- End stop that keeps a hand-set sensor tube from dropping through its clamp when the clamp is opened.
- Datum: the tube's top end, on its axis.
- Tube: 20 mm outside diameter, with an M6 thread in its end.
- Clamp bush below: 20 mm bore, 40 mm outside; this part must land on it.
- The tube is fitted from below through the bush, so the stop goes on afterwards and must come off again.
- Hanging load: tube, sensor ring and sensors, about 3.4 kg.
- Fall: with the clamp open, the tube can slide down up to 242 mm before the stop lands. The bush sits in a 4 mm steel bracket, held at its root over only 2 × 17 mm, 56 mm from the tube's axis.
- Hands slide the tube by this end; nothing sharp may stand up.
- Sea water. Annual quantity 12.

A disc held by one screw is enough, and the stop must come off to release the tube. The tube hangs with only 3.4 × 9.81 = 33 N, but if let go it can land with 33 × 0.242 = 8 J. The bush's bracket then bends at about 2 × 17 × 4² / 4 × 240 / 56 = 583 N, while an M6 screw in A4-70 yields only at 20.1 × 450 = 9.0 kN. So the stop catches the tube, but a full fall can bend the bracket: keep a hand on the tube while the clamp is open. I turn it from 316 bar, which stands up to sea water.

At 30 mm diameter it overlaps the 20 mm tube by 5 mm all round, so it lands fully on the bush and is easy to grip. It is 5 mm thick because of the screw. The countersink for an M6 head goes 3.4 mm deep, which leaves 1.6 mm of straight hole under it, and the head ends flush. The hole is 6.6 mm and the countersink 90°.

The top and bottom edges both have a 0.5 mm chamfer for the hand. Without the lower one, the rim would be a sharp corner just where fingers hook under to lift the tube. The underside stays flat, to seat on the tube's end and meet the bush squarely; inside the chamfer the flat is still 29 mm across.

The model, in build123d:

```python
"""Stem cap."""

from build123d import *

CLEAR = {2.5: 2.9, 3: 3.4, 4: 4.5, 5: 5.5, 6: 6.6}  # clearance holes, ISO 273
SUNK_HEAD = 2.24  # head of an ISO 10642 screw, in diameters
EDGE = 0.5  # broken edges and lead-ins
STEM_CAP_D = 30
STEM_CAP_H = 5
UP = (Align.CENTER, Align.CENTER, Align.MIN)

with BuildPart() as cap:
    Cylinder(STEM_CAP_D / 2, STEM_CAP_H, align=UP)
    chamfer(cap.edges().filter_by(GeomType.CIRCLE), EDGE)  # the lower rim too, where fingers hook under
    with Locations((0, 0, STEM_CAP_H)):
        CounterSinkHole(CLEAR[6] / 2, 6 * SUNK_HEAD / 2, counter_sink_angle=90)

result = cap.part
```
